Film is folded into a tube round a moving stack of packs. This part is the tube's left side wall.

Datum: machine centreline, belt top, downstream end.

- Belt: 376 mm wide, on a bed 400 mm wide whose top is 6 mm down.
- Stack: 443 mm wide. Its edge beside the belt needs support just below belt level.
- A separate top guide, 9 kg with its fittings, lies against the inside, 232 mm from the centreline. It has M5 threads at 100, 460 and 820 mm, 261 mm up, and must be resettable 110 mm down and 10 mm up.
- Two 50 mm wide supports meet the outer face at 300 and 740 mm, from 19 to 139 mm up.
- Film turns inward round the upstream edge. Its line starts at 1,140 mm and leans 150 mm downstream over 294 mm of height.
- 20 a year.

One sheet can be wall and floor: 3 mm stainless 304, laser-cut and bent once into an angle 1,140 mm long.

The floor leg is 41 mm wide. It starts 6 mm beside the belt, lies 2 mm under its top and clears the bed by 1 mm, so the belt carries the stack and the leg only catches its edge. The wall stands with its inner face 232 mm from the centreline and rises 298 mm above the belt.

Three upright slots, 5.5 mm wide and 175 mm long, take the top guide's screws. They let it move 157 mm down and 12 mm up. The outer face stays flat for the two supports, which are welded on.

The upstream end is cut back by 150 mm along the film's line. Film slides over this edge, so it must be dressed smooth after cutting.

The part in CadQuery (millimetres):

```python
"""Left former side, on the left as one looks upstream.

x = 0 is the machine's centreline, y runs upstream from the downstream end, and z = 0 is the floor leg's top, 2 under the belt's top.
"""

import cadquery as cq

PACK_W = 220
DECK_Z = 1140
SHEET = 3
WALL_X = PACK_W + 2
FORMER_Z = DECK_Z - 3  # height of the floor leg's top in the machine; the belt's top is 2 higher
FORMER_Y0 = 1260
FORMER_Y1 = 2400
FORMER_X = WALL_X + 5
FLOOR_X = 194
FORMER_SIDE_H = 300
FORMER_RAKE = 150
FORMER_SCREW_YS = (1360, 1720, 2080)
FORMER_SCREW_Z = 1400
FORMER_T = 5
FORMER_OUT = FORMER_X + FORMER_T + SHEET

length = FORMER_Y1 - FORMER_Y0

# The folded sheet, along y; the inside radius is one thickness.
sheet = (
    cq.Workplane("XZ")
    .polyline([
        (-FLOOR_X, -SHEET),
        (-FORMER_OUT, -SHEET),
        (-FORMER_OUT, FORMER_SIDE_H),
        (-FORMER_OUT + SHEET, FORMER_SIDE_H),
        (-FORMER_OUT + SHEET, 0),
        (-FLOOR_X, 0),
    ])
    .close()
    .extrude(-length)
    .edges(cq.selectors.NearestToPointSelector((-FORMER_OUT + SHEET, length / 2, 0)))
    .fillet(SHEET)
    .edges(cq.selectors.NearestToPointSelector((-FORMER_OUT, length / 2, -SHEET)))
    .fillet(2 * SHEET)
)

# Slots in the upright leg set the height.
z = FORMER_SCREW_Z - FORMER_Z
z0, z1 = z - 160, z + 15
slots = (
    cq.Workplane("YZ")
    .pushPoints([(y - FORMER_Y0, (z0 + z1) / 2) for y in FORMER_SCREW_YS])
    .rect(2 * 2.75, z1 - z0)
    .extrude(-2 * WALL_X)
    .edges("|X")
    .fillet(2.5)
)

# The upright leg's raked upstream end.
rake = (
    cq.Workplane("YZ")
    .polyline([
        (length, 2 * SHEET),
        (length, FORMER_SIDE_H),
        (length - FORMER_RAKE, FORMER_SIDE_H),
    ])
    .close()
    .extrude(-2 * WALL_X)
)

result = sheet.cut(slots).cut(rake)
```
